The long snout of a show figure is soft skin over a frame. This piece is the frame's outline, seen from above.

- It starts at the front face of a steel cross bar, 20 mm square and 294 mm long, and lies in one plane with it. Datum: the middle of the bar.
- Three rod arches stand on it at 110, 330 and 480 mm ahead of the datum, with feet 129, 106 and 70 mm to each side. A ridge rod ends on top of its front.
- The skin's inside ends 612 mm ahead.
- Skin, gum and teeth weigh about 5 kg, centred 300 mm ahead.
- A child may hang on the snout's tip, 650 mm ahead, with 100 N.
- No sharp end may press into the skin.
- 30 a year.

Worst is the hanging child: 100 N x 0.65 m, plus 50 N x 0.3 m for the snout itself, makes 80 N m at the bar. Two legs share it. Tube of 16 x 1.5 mm has 227 mm³, so each leg sees 40,000 / 227 = 176 MPa. S355 leaves a factor of two.

One tube bent to a closed nose has no joint in front and no end toward the skin. It starts 138 mm to each side, so both ends land fully on the bar, then narrows in two slight bends through the feet of the arches. The nose is a single bend, and the loop ends 604 mm ahead, 8 mm short of the skin.

All five bends have a radius of 40 mm, 2.5 times the diameter, so one bending tool makes the piece. Round tube also gives the glued skin a soft line to lie on.

The part in build123d (millimetres):

```python
"""Snout loop."""

import math
from build123d import *

SNOUT_TUBE = (16, 1.5)
SNOUT_BEND = 40
SNOUT_LOOP = [(10.7, 138), (310, 111), (490, 68), (669, 0)]  # place and half width of its corners; loop and arches lie against the skin, which is glued to them


def bent(path, d, wall=0):
    with BuildPart() as part:
        with BuildSketch(Plane(path @ 0, z_dir=path % 0)):
            Circle(d / 2)
            if wall:
                Circle(d / 2 - wall, mode=Mode.SUBTRACT)
        sweep(path=path)
    return part.part


def bends(points, radius):
    """Straights through the points, with one bend at each."""
    points, edges = [Vector(p) for p in points], []
    start = points[0]
    for a, b, c in zip(points, points[1:], points[2:]):
        into, out = (b - a).normalized(), (c - b).normalized()
        setback = radius * math.tan(math.radians(into.get_angle(out)) / 2)
        edges += [Edge.make_line(start, b - into * setback), Edge.make_tangent_arc(b - into * setback, into, b + out * setback)]
        start = b + out * setback
    return Wire([*edges, Edge.make_line(start, points[-1])])


def snout_path():
    return bends([*SNOUT_LOOP, *[(x, -y) for x, y in SNOUT_LOOP[-2::-1]]], SNOUT_BEND)


result = bent(snout_path(), *SNOUT_TUBE)
```
